A camera plate slides in fore and aft under a deck in a drone's belly. Design the guide that carries one edge of it; the two sides use the same part, so we need 120 a year.

Take the deck's underside and the bay's centre line as datums. The plate is aluminium, 120 mm wide, 150 mm long and 3.04 mm thick, and should lie close under the deck. The deck is 3 mm thick and has two 3.4 mm holes on each side, 64.5 mm from the centre line and 90 mm apart; M3 screws come down through them. The camera below takes up 48 mm to each side.

The payload is 5 kg, and gusts reach 3.5 g, so each guide carries 86 N. The plate goes in and out at every camera change, often with grit on it.

The guide has to hold 86 N, take screws from above and stand up to a sliding metal plate. Aluminium 6061 does all three with threads cut straight into it. The part is milled from flat bar in two set-ups and anodised against wear.

It is a bar of 13 x 130 x 8 mm with one rebate along its upper inner edge. The rebate is 3.24 mm deep, so the plate has 0.2 mm of play under the deck, and 0.2 mm at its side. The lip under the plate is 4.76 mm thick and supports 4 mm of its edge. With the load at its tip it bends by 86 x 4.2 = 361 N mm, less than 1 MPa over its length.

Two M3 threads lie 2 mm outboard of the bar's middle, which leaves about 3 mm of metal on both sides. The inner face stands 56 mm from the centre line, clear of the camera.

The model, in FreeCAD:

```python
"""Payload rail. Under the deck; the payload plate slides in its rebate.

x runs outboard from the bar's middle, which lies 62.5 mm from the bay's centre line; y runs along the bar, and z = 0 is the deck's underside.
"""

import FreeCAD as App
import Part
from FreeCAD import Vector

RAIL = (13, 130, 8)
RAIL_X = 62.5
RAIL_SCREWS = (-45, 45)
PAYLOAD_PLATE = (120, 150, 3.04)


def block(x, y, z):
    """A box between limits along the three axes."""
    (x0, x1), (y0, y1), (z0, z1) = sorted(x), sorted(y), sorted(z)
    return Part.makeBox(x1 - x0, y1 - y0, z1 - z0, Vector(x0, y0, z0))


w, length, high = RAIL
rail = block((-w / 2, w / 2), (-length / 2, length / 2), (-high, 0))
rail = rail.cut(block((-w, PAYLOAD_PLATE[0] / 2 + 0.2 - RAIL_X), (-length, length), (-PAYLOAD_PLATE[2] - 0.2, 1)))
for y in RAIL_SCREWS:
    rail = rail.cut(Part.makeCylinder(1.5, high + 2, Vector(2, y, -high - 1)))  # M3

result = rail
Part.show(result)
```
